- A wall in the letter rack that stands on a desktop under a roll-top. It holds up the rack's top board and one end of a shelf, and forms one side of a small drawer's opening.
- Datum: underside of the rack.
- Base board: 0 to 15 mm. Top board: 200 to 215 mm. Both are 190 mm deep and can be cut up to 4 mm deep to take the wall.
- Shelf: 9 mm thick and 190 deep, underside at 85 mm. It is pushed in from the front and can run 4 mm into the wall.
- The shelf is on one face only; on the inner walls the other face is seen.
- Loads are letters and stationery.
- The outermost wall stands next to the side of the desk, so thickness costs letter space.
- 240 a year.

Paper is light, so the wall can be thin. I choose 9 mm mahogany, the same thickness as the shelf, which suits one planed stock for both. It is 190 mm deep, flush with the boards at front and back.

It is 193 mm high, which is the 185 mm between the boards plus 4 mm into each. Housed like this, it stands square by itself while the glue sets, and the top board's load bears on wood.

The shelf sits in a groove 4 mm deep and 9.2 mm wide, with its lower edge at 85 mm. The groove runs from front to back, so the shelf can slide in after the walls are up. It leaves 5 mm of wood behind it, and the other face stays plain. The blank is sawn and the groove routed in two passes with an 8 mm cutter, the second 1.2 mm higher than the first, as 9.2 mm is not a stock cutter size.

The model, in OpenSCAD:

```openscad
// Upright.

$fn = 96;

FIT = 0.2;
HOUSING = 4;
NEST_D = 190;
NEST_H = 215;
NEST_T = 15;
UPRIGHT_T = 9;
SMALL_H = 70;

module housing() {
    translate([UPRIGHT_T / 2 - HOUSING, -NEST_D, NEST_T + SMALL_H])
        cube([UPRIGHT_T, 2 * NEST_D, UPRIGHT_T + FIT]);
}

difference() {
    translate([-UPRIGHT_T / 2, -NEST_D / 2, NEST_T - HOUSING])
        cube([UPRIGHT_T, NEST_D, NEST_H - 2 * NEST_T + 2 * HOUSING]);
    housing();
}
```
